A cable harness plugs into a board that travels 40 mm up and down with a carriage. Its free loop tugs at the plug on every stroke, and this part must take that tug instead. 20,000 a year.

Datum: the board's front face, and the midpoint between its two screws, which are 19.4 mm apart on a level line. The screws are 2.2 mm with 4.2 mm heads, and may hold your part too if no more than 1 mm lies under their heads. The socket is 17 mm wide and spans 6.0 to 8.9 mm above the screws' line. With its plug it stands 6.3 mm off the board. The harness leaves the plug straight outward as two bundles of 1.6 mm, 3.5 mm to either side of the middle and 7.45 mm above the screws. When the carriage is at the top, a fixed bridge lies 11.2 mm above the screws' line.

To spare the plug, the bundles are pinched just beyond it. Two slots of 1.4 mm grip the 1.6 mm bundles, 9.5 mm off the board, which leaves about 3 mm of free cable behind the plug. The slots open upward, so the harness is pressed in after it has been plugged in. Their floors are set so that the bundles leave the plug straight.

The comb with the slots stands on a wall, 1.5 mm thick, that passes under the socket. Its top is 10.2 mm above the screws, 1 mm below the bridge.

The foot spans both board screws, so no fastener is added. It is 1.8 mm thick, with the heads sunk to the permitted 1 mm.

PC-ABS is stiff enough for the small pull of a loop. The wall leans slightly along its length, so that both mould halves release it, and the open slots need no slide.

CAD program (FreeCAD, mm):

```python
"""Harness grip. Held by the sensor board's screws; its two slots pinch the harness behind its plug.

The brief's datum lies at (0, 13.2, 56); y points outward from the board's front face, and z up.
"""

import math
import FreeCAD as App
import Part
from FreeCAD import Vector

DRAFT = 0.6  # degrees, on deep moulded walls
BRIDGE_Z = 67.2
CLEAR_D = 2.4
HARNESS_D = 1.6
HARNESS_SLOT = 1.4
GRIP_Y, GRIP_W, GRIP_T, GRIP_FOOT, GRIP_X = 22.7, 6.6, 1.5, 1, 3.5
DOWEL_X = 9.7
DOWEL_Z = 56
SENSOR_Y = 12
SENSOR_T = 1.2
HARNESS_SENSOR = (15, False, 0, 63, 0)
SH_TOP = 0.45


def lean(height):
    return abs(height) * math.tan(math.radians(DRAFT))


def bore(d, mouth, floor, x, z):
    """A cutter of diameter d along y, from floor to mouth."""
    return Part.makeCylinder(d / 2, mouth - floor, Vector(x, floor, z), Vector(0, 1, 0))


def both(half):
    return -half, half


wide, foot, back, bundles = 13, SENSOR_Y + SENSOR_T, DOWEL_Z + GRIP_W / 2, HARNESS_SENSOR[3] + SH_TOP

r = GRIP_W / 2
a = Vector(-DOWEL_X, foot, DOWEL_Z - r)
b = Vector(DOWEL_X, foot, DOWEL_Z - r)
c = Vector(DOWEL_X, foot, DOWEL_Z + r)
d = Vector(-DOWEL_X, foot, DOWEL_Z + r)
outline = Part.Wire([
    Part.LineSegment(a, b).toShape(),
    Part.Arc(b, Vector(DOWEL_X + r, foot, DOWEL_Z), c).toShape(),
    Part.LineSegment(c, d).toShape(),
    Part.Arc(d, Vector(-DOWEL_X - r, foot, DOWEL_Z), a).toShape(),
])
plate = Part.Face(outline).extrude(Vector(0, GRIP_T + 0.3, 0))

sections = []
for y in (foot, GRIP_Y):  # the wall leans, so that both mould halves leave it
    half = wide / 2 + lean(GRIP_Y - y)
    top = back + lean(y - foot)
    sections.append(Part.makePolygon([
        Vector(-half, y, top - GRIP_T),
        Vector(half, y, top - GRIP_T),
        Vector(half, y, top),
        Vector(-half, y, top),
        Vector(-half, y, top - GRIP_T),
    ]))
wall = Part.makeLoft(sections, True)

# comb
comb_z = back + lean(GRIP_Y - foot) - GRIP_T
comb = Part.makeBox(wide, GRIP_T, BRIDGE_Z - 1 - comb_z, Vector(-wide / 2, GRIP_Y, comb_z))
for x in both(GRIP_X):
    slot = Part.makeBox(HARNESS_SLOT, GRIP_T, 6, Vector(x - HARNESS_SLOT / 2, GRIP_Y, bundles - HARNESS_D / 2))
    slot = slot.makeFillet(0.6, [e for e in slot.Edges if e.BoundBox.YLength > GRIP_T / 2])
    comb = comb.cut(slot)

grip = plate.fuse(wall).removeSplitter().fuse(comb).removeSplitter()
for x in both(DOWEL_X):
    grip = grip.cut(bore(4.6, foot + GRIP_T + 0.3, foot + GRIP_FOOT, x, DOWEL_Z))
    grip = grip.cut(bore(CLEAR_D, foot + GRIP_FOOT, foot, x, DOWEL_Z))

result = grip
Part.show(result)
```
